On a cart's wheel axle a gear with a 33 mm long hub shares a 60 mm space with this piece, which takes up the rest. The two change places between front and rear axles, so the piece bears against the gear's 48 mm hub on one side and, on the other, either a 44 mm axle collar or a shim ring of 30 x 42 mm. It must pass over a spline 36 mm across its tips. The axle nut clamps the stack with up to 40 kN, and everything turns together in gear oil. A pinion's nose passes 40 mm from the axle's centre. Yearly need: 1,200.

The space left is 60 - 33 = 27 mm, so this is a turned ring 27 mm long. It carries only end pressure and doesn't rub, so mild steel is enough and needs no hardening.

The bore is 36.2 mm, 0.1 mm clear of the spline all round, so it slides on by hand yet stays central. The outside matches the 44 mm collar and stays well clear of the pinion.

The shim ring gives the smallest contact, between the chamfered bore at 36.8 mm and its own 42 mm edge: 322 mm². At 40 kN that is 124 MPa, about half the yield. Both ends are alike, with 0.3 mm chamfers, so it can't be fitted the wrong way round.

The part in build123d (millimetres):

```python
"""Ring spacer."""

import math
from build123d import *

def polar(r, angle, about=(0, 0)):
    return about[0] + r * math.cos(math.radians(angle)), about[1] + r * math.sin(math.radians(angle))


def heading(a, b):
    return math.degrees(math.atan2(b[1] - a[1], b[0] - a[0]))


def corners(points, closed=True):
    """Lines (start, end) and arcs (start, middle, end) along points, with their corners broken."""
    ends = []
    for k, p in enumerate(points):
        size, at = p[2] if len(p) > 2 else 0, p[:2]
        if not size:
            ends.append([at])
            continue
        back, on = heading(at, points[k - 1]), heading(at, points[(k + 1) % len(points)])
        opening = (on - back + 180) % 360 - 180
        half = math.radians(abs(opening) / 2)
        leg = size if size > 0 else -size / math.tan(half)
        middle = [polar(size - size / math.sin(half), back + opening / 2, at)] if size < 0 else []
        ends.append([polar(leg, back, at), *middle, polar(leg, on, at)])
    path = []
    for k, end in enumerate(ends):
        path += [tuple(end)] if len(end) > 1 else []
        if (closed or k + 1 < len(ends)) and math.dist(end[-1], ends[(k + 1) % len(ends)][0]) > 1e-6:
            path.append((end[-1], ends[(k + 1) % len(ends)][0]))
    return path


HUB_FACE = 110
TAPER_ROLLER = (25, 52, 16.25)
CONE_W = 15
PLATE_Z = -54
SPLIT = -34
OUTER_BEARING_Z = 58
HUB_SEAL = (42, 56, 7)
CUP_GAP = 19
SLEEVE_RING = (30, 2)
RING_GROOVE = (1.6, 2.7)
MESH_SHIM = (30, 42, 1)
DRUM_FLOOR = HUB_FACE - 10
RING_BACK = 30
RING_HUB = 33
AXLE_HEAD_R = 22
RING_SEAT = 18
SLEEVES = {"ring spacer": (2 * RING_SEAT + 0.2, 2 * AXLE_HEAD_R, 2 * RING_BACK - RING_HUB), "bearing spacer": (30.2, 41, OUTER_BEARING_Z - RING_BACK - MESH_SHIM[2]),
           "seal sleeve": (30.06, HUB_SEAL[0], DRUM_FLOOR - OUTER_BEARING_Z - 16), "cone spacer": (25.1, 32, CUP_GAP + 2 * (TAPER_ROLLER[2] - CONE_W)),
           "cup spacer": (45, 51.9, CUP_GAP), "plate sleeve": (8.5, 13, SPLIT - PLATE_Z)}  # bore, outside, length


def face_of(path, plane=Plane.XY):
    return plane * Face(Wire([Edge.make_line(*s) if len(s) == 2 else Edge.make_three_point_arc(*s) for s in path]))


def outline(points, plane=Plane.XY):
    return face_of(corners(points), plane)


def section(points):
    """A half section (radius, height) to revolve about z."""
    return outline(points, Plane.XZ)


def sleeve_section(name):
    bore, outside, length = SLEEVES[name]
    if name != "seal sleeve":
        return [(bore / 2, 0, 0.3), (outside / 2, 0, 0.3), (outside / 2, length, 0.3), (bore / 2, length, 0.3)]
    recess = SLEEVE_RING[0] / 2 + RING_GROOVE[0]
    return [(recess, 0, 0.4), (outside / 2, 0, 1), (outside / 2, length, 1), (bore / 2, length, 0.3), (bore / 2, RING_GROOVE[1]), (recess, RING_GROOVE[1])]


name = "ring spacer"

with BuildPart() as sleeve:
    revolve(section(sleeve_section(name)), Axis.Z)

result = sleeve.part
```
